- Closes the rear opening of a spraying multicopter's frame, between two flat plates, against splashes and knocks.
- Datum: frame centre on the lower plate's upper face; x to the rear, z up.
- The upper plate's underside is at z = 46.5. Both plates reach at least to x = 203, and at their corners to the lines x ± y = 290.
- Two arm clamps, 48 mm wide, lie along the 45 degree rays, from 145 to 191 mm out.
- Two posts, 8 mm in diameter and 45.5 mm long, stand at x = 180, y = ±52. An M4 screw enters each from below and another from above.
- A speed controller, 36 mm wide and 15 mm high, lies inside on the x axis up to x = 143. It must come out to the rear once the wall is off.
- An M3 button head, 5.7 mm in diameter and 1.65 mm high, stands on the lower plate at x = 186, y = -102, outside the wall.
- A removable canopy covers the upper plate. Its rim runs round outside that plate's edge, at the rear from x = 205 to 207, and hangs down to z = 42.
- No flight loads. Outdoors, in pesticide mist.
- 400 a year.

The posts are 1 mm shorter than the room between the plates, and that gap can hold the wall. I make it from 1 mm 5052 sheet, laser-cut and bent, with two feet 12 mm wide that lie under the posts. The post screws pass through 4.5 mm holes in the feet, 10 mm in from the outer face, so the wall needs no fixings of its own.

The flat middle stands at x = 190 and is 160 mm wide between its corners. From there two wings turn 45 degrees and run about 53 mm toward the arm clamps, stopping 1 mm short of them. One bent piece thus closes the back and half of each corner.

It is 46.1 mm high, 0.4 mm less than the room, so that the posts and not the wall set the plates' distance. Each foot is cut free by 1 mm on both sides so that its bend doesn't tear the sheet. That leaves small slots at the bottom, which is acceptable in front of a potted controller.

The canopy's rim hangs 4 mm lower than the wall's top edge, so the canopy must come off first. With the two lower post screws out as well, the wall comes off, but not straight to the rear: after 14 mm its wing at -y would meet the screw head at y = -102. It first slides 30 mm to the rear and as far toward +y, along that wing, and is then free to the rear.

The model, in FreeCAD:

```python
"""Rear wall. The origin is the middle of its outer face's lower edge, at x = 190 in the brief. Here x runs along the wall (the brief's y), y points inward (the brief's -x) and z is up."""

import math
import FreeCAD as App
import Part
from FreeCAD import Vector

CLEAR = {3: 3.4, 4: 4.5, 5: 5.5, 6: 6.6, 8: 9}  # ISO 273 medium
BELLY_Z, DECK_Z = 401, 451
FLOOR_T, DECK_T = 2, 1.5
FLOOR_Z, ROOF_Z = BELLY_Z + FLOOR_T, DECK_Z - DECK_T
WALL_PLAN = (167, 190, 150, 270)
WALL_T, WALL_BEND = 1, 2
WALL_GAP = 0.4
WALL_TAB, WALL_RELIEF = (12, 16), 1  # a wall's two feet lie clamped under the spacers
SPACER_IN = 10
WALLS, SPACER_AT = {180: WALL_PLAN[0], 0: WALL_PLAN[1], 270: WALL_PLAN[2], 90: WALL_PLAN[2]}, 52  # direction and distance; its spacers from its middle
SEAT_W = 48


def polar(radius, angle, side=0):
    """The place at that radius along a ray, and so far to the left of it."""
    c, s = math.cos(math.radians(angle)), math.sin(math.radians(angle))
    return (radius * c - side * s, radius * s + side * c)


def rounded(points, radius):
    """Edges of an open line through the points, its corners rounded."""
    edges, start = [], points[0]
    for a, p, b in zip(points, points[1:], points[2:]):
        u, v = (a - p).normalize(), (b - p).normalize()
        angle = u.getAngle(v) / 2
        first = p + u * (radius / math.tan(angle))
        last = p + v * (radius / math.tan(angle))
        middle = p + (u + v).normalize() * (radius / math.sin(angle) - radius)
        edges += [Part.makeLine(start, first), Part.Arc(first, middle, last).toShape()]
        start = last
    return edges + [Part.makeLine(start, points[-1])]


def bent(corners, thickness, radius):
    """Section of a bent strip. corners: its outer face, with every bend to the left; the metal lies to the left of it."""
    points = [Vector(x, y, 0) for x, y in corners]
    normals = [Vector(a.y - b.y, b.x - a.x, 0).normalize() for a, b in zip(points, points[1:])]
    other = [p + (m + n) * (thickness / (1 + m.dot(n))) for p, m, n in zip(points, normals[:1] + normals, normals + normals[-1:])]
    edges = rounded(points, radius + thickness)
    edges.append(Part.makeLine(points[-1], other[-1]))
    edges += rounded(other[::-1], radius)
    edges.append(Part.makeLine(other[0], points[0]))
    return Part.Face(Part.Wire(edges))


WALL_H = ROOF_Z - FLOOR_Z - WALL_GAP
WALL_NOTCH = (WALL_TAB[0] + 2 * WALL_RELIEF, WALL_BEND + 2 * WALL_T)


def wall_sizes(distance):
    """Half the flat middle of the wall at that distance from the centre, and the length of the wing that runs on to a seat."""
    half = WALL_PLAN[3] - distance
    wing = (distance - half) / math.sqrt(2) - SEAT_W / 2 - 1
    return (half, wing) if wing > 0 else (distance - WALL_T - (SEAT_W / 2 + 0.5) * math.sqrt(2), 0)


distance = WALLS[0]

half, wing = wall_sizes(distance)
x, y = polar(wing, 45)
panel = bent([(-half - x, y), (-half, 0), (half, 0), (half + x, y)], WALL_T, WALL_BEND).extrude(Vector(0, 0, WALL_H))
for x in (-SPACER_AT, SPACER_AT):
    notch = Part.makeBox(WALL_NOTCH[0], 4 * WALL_T, WALL_NOTCH[1], Vector(x - WALL_NOTCH[0] / 2, -2 * WALL_T, 0))
    section = bent([(0, WALL_NOTCH[1]), (0, 0), (WALL_TAB[1], 0)], WALL_T, WALL_BEND)
    section.Placement = App.Placement(Vector(x - WALL_TAB[0] / 2, 0, 0), App.Rotation(Vector(1, 1, 1), 120))  # x to y, y to z
    tab = section.extrude(Vector(WALL_TAB[0], 0, 0))
    hole = Part.makeCylinder(CLEAR[4] / 2, 3 * WALL_T, Vector(x, SPACER_IN, -WALL_T))
    panel = panel.cut(notch).fuse(tab.cut(hole)).removeSplitter()

result = panel
Part.show(result)
```
